- Needed: the screw that keeps a wheel on its plastic stub axle. A pool owner undoes it with a screwdriver to change the wheel.
- Datum is the stub's end face. The stub has a counterbore 8.3 across and 2.5 deep, then an M8 × 1.25 thread down to 20, and a plain cored hole to 25.5.
- A washer, 26 across, 2.2 thick, with a 9 mm hole, lies on that face. It does not turn.
- The wheel's hub turns round the head; its mouth is 28.4 across.
- The head may stand up to 6 above the washer. It can rub on a vinyl pool liner.
- Sideways pull from the wheel: 50 N.
- Chlorinated water and sun.
- 400,000 a year.

A plastic screw can't rust or cut the liner, so I choose acetal with a smooth dome: 24 across, which clears the turning hub by 2.2, and 4.6 high. A slot 1.6 wide and 14 long takes the screwdriver. Sun makes plain acetal brittle and chlorine slowly attacks it, the homopolymer soonest, so the grade must be a black, UV-stabilised copolymer.

The blank is moulded along its axis with a plain shank, then skimmed and threaded in one chucking. That leaves no parting line across the thread. A hole from the tip, 2.6 to 3 across, keeps the shank's wall to about 2.6.

The shank is 20 long. The thread starts 4 below the head and needs no relief, since its run-out lies in the stub's counterbore. About 15 mm of thread engages. At the thread's root some 26 mm² remain, so 50 N gives 2 MPa. Under the head a collar, 8.6 across and 0.5 long, centres the washer.

The model, in build123d:

```python
"""Wheel screw. Domed and slotted. Its M8-6g thread runs freely, and runs out without a relief. The head bears on z = 0, on the washer, which doesn't turn."""

from build123d import *

CORE_LEAN = 0.011  # 0.6 degrees, on long cores
WHEEL_SCREW_D = 8
WHEEL_SCREW_L = 20
WHEEL_SCREW_HEAD = 24
WHEEL_SCREW_H = 4.6
WHEEL_SCREW_CORE = 2.6
WHEEL_SCREW_COLLAR = (8.6, 0.5)  # what stays of the moulded shank, and centres the washer: diameter, length


def level(z):
    return Plane.XY.offset(z)


def outline(points, plane=Plane.XY):
    """A polygon; a corner (u, v, radius) is rounded."""
    with BuildSketch(plane) as sketch:
        corners = [p[:2] for p in points]
        area = sum(a[0] * b[1] - a[1] * b[0] for a, b in zip(corners, corners[1:] + corners[:1]))
        Polygon(*(corners if area > 0 else corners[::-1]), align=None)
        for u, v, radius in (p for p in points if len(p) == 3):
            fillet(sketch.vertices().sort_by_distance((u, v, 0))[0], radius)
    return sketch.sketch


def oblong(x0, x1, y0, y1, radius, plane=Plane.XY):
    return outline([(x0, y0, radius), (x1, y0, radius), (x1, y1, radius), (x0, y1, radius)], plane)


threaded = True

r, shank, core, end = WHEEL_SCREW_HEAD / 2, WHEEL_SCREW_D / 2, WHEEL_SCREW_CORE / 2, -WHEEL_SCREW_L
collar, foot = WHEEL_SCREW_COLLAR[0] / 2, -WHEEL_SCREW_COLLAR[1]
stem = [(shank - 0.9, end), (shank, end + 0.9), (shank, foot - (collar - shank)), (collar, foot)] if threaded else [(collar + end * CORE_LEAN, end)]
with BuildPart() as screw:
    with BuildSketch(Plane.XZ):
        with BuildLine():
            Polyline((0, WHEEL_SCREW_H), (0, 0), (core, 0), (core - end * CORE_LEAN, end), *stem, (collar, 0), (r, 0), (r, 1.6))
            TangentArc((0, WHEEL_SCREW_H), (r, 1.6), tangent=(1, 0))
        make_face()
    revolve(axis=Axis.Z)
    extrude(oblong(-7, 7, -0.8, 0.8, 0.3, level(WHEEL_SCREW_H - 2.2)), 3, mode=Mode.SUBTRACT)

result = screw.part
```
